- Job: give a ball bearing a square seat above a small pinion that is cut on the same shaft.
- Datum: the pinion's upper face. The bearing's inner ring must sit 3.2 mm above it.
- Shaft: 11 mm neck up to 2.8 mm, then a ground 12.01 mm journal. The part goes on over that journal.
- Pinion: 13.8 mm across the tips, 11.1 mm at the roots.
- Bearing: inner ring 14.9 mm outside; the standing parts begin at 15.3 mm.
- Surrounding bore: 17 mm.
- Load: the force of pressing the bearing home. It turns with the shaft, in grease.
- Need: 1,000 a year.

The seat has to be square and at the right height; strength hardly matters. Free-cutting steel, turned and bored in one chucking, then faced on the parted end, holds the 3.2 mm length within 0.02 mm. It is blackened.

The outside is 14.5 mm. That covers the pinion's tooth tips and stays inside the bearing's 14.9 mm inner ring, so it cannot rub on the standing parts.

The bore is 12.05 mm, 0.04 mm over the journal. It slides on by hand, and the first 0.4 mm of journal centres it while the rest stands clear around the neck. Both outer edges have a 0.3 mm chamfer.

CAD program (OpenSCAD, mm):

```openscad
// Shoulder ring. The front bearing is pressed against it; the start of the journal centres it.

$fn = 96;

HEIGHT = 25;
EDGE = 0.3;
BEARING_W = 5;
DISC_T = 0.8;
SHIM_T = 0.2;
FRONT_BEARING_TOP = HEIGHT - DISC_T - SHIM_T;
FRONT_SEAT = FRONT_BEARING_TOP - BEARING_W;
PINION_TOP = 15.8;
SHOULDER_BORE = 12.05;
SHOULDER_D = 14.5;
SHOULDER_L = FRONT_SEAT - PINION_TOP;

// Washer with both outer edges chamfered
module washer(bore, outside, thickness, edge) {
    rotate_extrude()
        polygon([
            [bore / 2, 0],
            [outside / 2 - edge, 0],
            [outside / 2, edge],
            [outside / 2, thickness - edge],
            [outside / 2 - edge, thickness],
            [bore / 2, thickness]
        ]);
}

washer(SHOULDER_BORE, SHOULDER_D, SHOULDER_L, EDGE);
```
